The engine cradle of a slope machine swings on a trunnion in its rear bulkhead, a 6 mm steel sheet. A hydraulic cylinder swings it, and its pin sits in the same sheet. We need a piece that leads the cylinder's force to the trunnion and to the sheet's side flange.

Datum is the trunnion axis, seen along it. The trunnion boss is 70 mm in diameter. The pin boss is 45 mm, 190 mm aside and 20 mm lower. They stand 8 and 7 mm proud of the sheet's front face. The sheet is flat out to 258 mm aside, then turns into the flange.

The cylinder pushes with 20.7 kN and pulls with 12.6 kN, roughly upward, 33 mm behind the sheet. In front, the engine's pulley leaves 22 mm. A fan opening starts 78 mm above the axis. 60 a year.

The force acts behind the sheet, so it bends the sheet as well as loading it in its plane. A 12 mm S355 plate, welded on, makes 18 mm where there were 6. If the two act as one, the section modulus grows ninefold (18² / 6²).

The outline follows the load. A 55 mm radius surrounds the trunnion, and the plate widens to 145 mm at the flange, where the force leaves over a long weld. Both bosses pass into holes 0.4 mm larger than themselves. They end inside the plate's thickness, so a fillet weld fits in each recess. The land round the trunnion hole is about 20 mm, and below the pin boss about 27 mm.

Twelve millimetres leave 10 mm to the engine's pulley, and the top of the ring stays 23 mm below the fan opening. The plate is flat, so laser cutting finishes it.

The part in build123d (millimetres):

```python
"""Level doubler. The origin lies 720 mm below the trunnion axis, in the sheet's front face: x forward, y aside toward the cylinder's pin, z up."""

import math
from build123d import *

BEND_R = {2: 2, 3: 3, 4: 4, 5: 5, 6: 8, 8: 15, 10: 30, 12: 15}  # inside radius for each thickness
SLIP = 0.4  # play of a tube or boss in a laser-cut hole
LEVEL_Z = 720
TRUNNION_BOSS = (70, 70)
LEVEL_EYE = (190, 700)
LEVEL_DOUBLER = (645, 790, 12)
PIN_BOSS = (45, 21)
HALF_W = 275
WALL_T = 3
INNER_W = HALF_W - WALL_T
BULKHEAD_T = 6


def polar(r, degrees, about=(0, 0)):
    return about[0] + r * math.cos(math.radians(degrees)), about[1] + r * math.sin(math.radians(degrees))


def heading(a, b):
    return math.degrees(math.atan2(b[1] - a[1], b[0] - a[0]))


def face_of(edges):
    face = Face(Wire(edges))
    return face if face.normal_at().Z > 0 else -face


def tangents(circles):
    """The straight runs of a band that goes anticlockwise round circles (u, v, radius)."""
    runs = []
    for a, b in zip(circles, [*circles[1:], circles[0]]):
        out = heading(a, b) - math.degrees(math.acos((a[2] - b[2]) / math.dist(a[:2], b[:2])))
        runs.append((polar(a[2], out, a), polar(b[2], out, b), out))
    return runs


def band(circles):
    runs, edges = tangents(circles), []
    for k, (start, end, out) in enumerate(runs):
        _, before, out_before = runs[k - 1]
        if circles[k][2]:
            edges.append(Edge.make_three_point_arc(before, polar(circles[k][2], out_before + (out - out_before) % 360 / 2, circles[k]), start))
        edges.append(Edge.make_line(start, end))
    return edges


def wrap(circles, mode=Mode.ADD):
    add(face_of(band(circles)), mode=mode)


def holes(d, points):
    with Locations(*points):
        Circle(d / 2, mode=Mode.SUBTRACT)


BULKHEAD_EDGE = INNER_W - BEND_R[BULKHEAD_T] - BULKHEAD_T

low, high, t = LEVEL_DOUBLER
with BuildPart() as part:  # leads the level cylinder's force to the trunnion and to the bulkhead's flange
    with BuildSketch(Plane.YZ):
        wrap([(0, LEVEL_Z, 55), (BULKHEAD_EDGE, low, 0), (BULKHEAD_EDGE, high, 0)])
        holes(TRUNNION_BOSS[0] + SLIP, [(0, LEVEL_Z)])
        holes(PIN_BOSS[0] + SLIP, [LEVEL_EYE])
    extrude(amount=t)

result = part.part
```
